This part holds the lowest bearing of a helicopter's upper-rotor shaft in the gearbox, and lets oil past it into the sump. Heights are from the case's foot face, up positive.

- Case: 170 mm bore, inner floor at +29, six M8 threads on a 198 mm circle from 0 degrees. A recess at the bore's mouth, 174 mm across and 3.5 mm deep, holds an O-ring that seals on this part's spigot.
- Bearing: 140 mm outside, from +23 to +47. The outer ring's wall is 7.5 mm.
- Sump: shares those screws. Its 140 mm spigot rises 35 mm from its own face to the bearing's underside, with six windows 16 mm wide at 30, 90 degrees and so on, from 0 to +23. The joint must be oil-tight.
- A flange on the shaft turns above +55.

The shaft pulls up with 18 kN at 3 g. Up to 17 litres of hot oil a minute must drain from the case's floor. We build 3 a year.

Lift pulls the bearing upward, so I put the part in from below. A 6 mm lip above the bearing takes the pull, and a 12 mm flange passes it up into the case's foot, so the screws do not carry it. The lip's shear is only 18,000 / (π x 140 x 6) = 7 MPa. The sump's spigot closes the bearing in from below.

I turn it from 7075 tube. The spigot is 169.94 mm in diameter and ends at +53, 2 mm under the turning flange. A recess at the lower mouth holds an O-ring for the sump.

The bearing blocks the straight way down for oil. Six flutes of 20 mm are therefore milled down the outside, leaving 7 mm of wall, and a 12 mm hole leads in from each at +13, below the bearing and opposite a sump window. The six holes pass 17 litres a minute at 0.4 m/s. They sit midway between the screws.

The model, in build123d:

```python
"""Foot housing. z points up; the case's foot face, from which the brief counts heights, lies at z = -147 (CASE_FOOT)."""

from build123d import *

PLAY = 0.06
LEAD_IN = 0.5
CLEAR = {3: 3.4, 4: 4.5, 5: 5.5, 6: 6.6, 8: 9, 10: 11, 12: 13.5, 16: 17.5}
CASE_FOOT = -147
SUMP_PCD = 198
SPIGOT_CORD = 2.5
FOOT_SPIGOT = 170
SUMP_SPIGOT = 140
FOOT_BEARING_Z = -124
DRAINS, DRAIN_FLUTE, DRAIN_HOLE, DRAIN_Z = range(30, 360, 60), 20, 12, -134  # from the case's floor past the foot bearing into the sump
FLIP = Rot(180, 0, 0)
HANGING = (Align.CENTER, Align.CENTER, Align.MAX)


def facing(point, normal, x_dir=None):
    """A place at point whose z runs along normal."""
    return Plane(point, x_dir=x_dir, z_dir=normal).location


def bolt_circle(diameter, count, z, start=0, down=False):
    """Evenly spaced places on a face that looks up, or down."""
    return [Rot(0, 0, start + 360 * k / count) * Pos(diameter / 2, 0, z) * (FLIP if down else Pos()) for k in range(count)]


def radial(radius, z, *angles):
    """Places on a cylinder that look outward, with x up."""
    return [Rot(0, 0, angle) * facing((radius, 0, z), (1, 0, 0), (0, 0, 1)) for angle in angles]


def turned(*points, lead=LEAD_IN, mode=Mode.ADD):
    """Revolves a half section (radius, z) about z, with its square outside corners chamfered."""
    ring, outline = [Vector(p) for p in points], []
    trios = list(zip(ring[-1:] + ring[:-1], ring, ring[1:] + ring[:1]))
    sense = sum(b.cross(c).Z for _, b, c in trios)
    for a, b, c in trios:
        before, after = (b - a).normalized(), (c - b).normalized()
        square = abs(before.dot(after)) < 1e-6 and before.cross(after).Z * sense > 0
        if lead and square and b.X > 0 and min((b - a).length, (c - b).length) > 3 * lead:
            outline += [b - before * lead, b + after * lead]
        else:
            outline.append(b)
    with BuildSketch(Plane.XZ) as half:
        Polygon(*[(p.X, p.Y) for p in outline[:: 1 if sense > 0 else -1]], align=None)
    revolve(half.sketch, Axis.Z, mode=mode)


def drilled(places, diameter, depth, lead=0):
    """Holes into a face; lead chamfers their mouths."""
    with Locations(*places):
        Cylinder(diameter / 2, depth, align=HANGING, mode=Mode.SUBTRACT)
        if lead:
            Cone(diameter / 2, diameter / 2 + lead, lead, align=HANGING, mode=Mode.SUBTRACT)


def o_ring_seat(place, bore, cord):
    """A recess at a bore's mouth, which the spigot and its flange close: it squeezes the cord by a fifth."""
    drilled([place], bore + 1.6 * cord, 1.4 * cord)


SUMP_SCREWS = bolt_circle(SUMP_PCD, 6, CASE_FOOT - 24, down=True)

with BuildPart() as housing:
    body, bore, top = (FOOT_SPIGOT - PLAY) / 2, SUMP_SPIGOT / 2, -94
    turned((bore, CASE_FOOT - 12), (112, CASE_FOOT - 12), (112, CASE_FOOT), (body, CASE_FOOT), (body, top), (64, top), (64, FOOT_BEARING_Z + 24), (bore, FOOT_BEARING_Z + 24))
    o_ring_seat(Pos(0, 0, CASE_FOOT - 12) * FLIP, SUMP_SPIGOT, SPIGOT_CORD)
    drilled(SUMP_SCREWS, CLEAR[8], 24)
    drilled([Rot(0, 0, angle) * Pos(FOOT_SPIGOT / 2 + 2, 0, top) for angle in DRAINS], DRAIN_FLUTE, top - DRAIN_Z + DRAIN_HOLE / 2 + 1)
    drilled(radial(FOOT_SPIGOT / 2, DRAIN_Z, *DRAINS), DRAIN_HOLE, 20)

result = housing.part
```
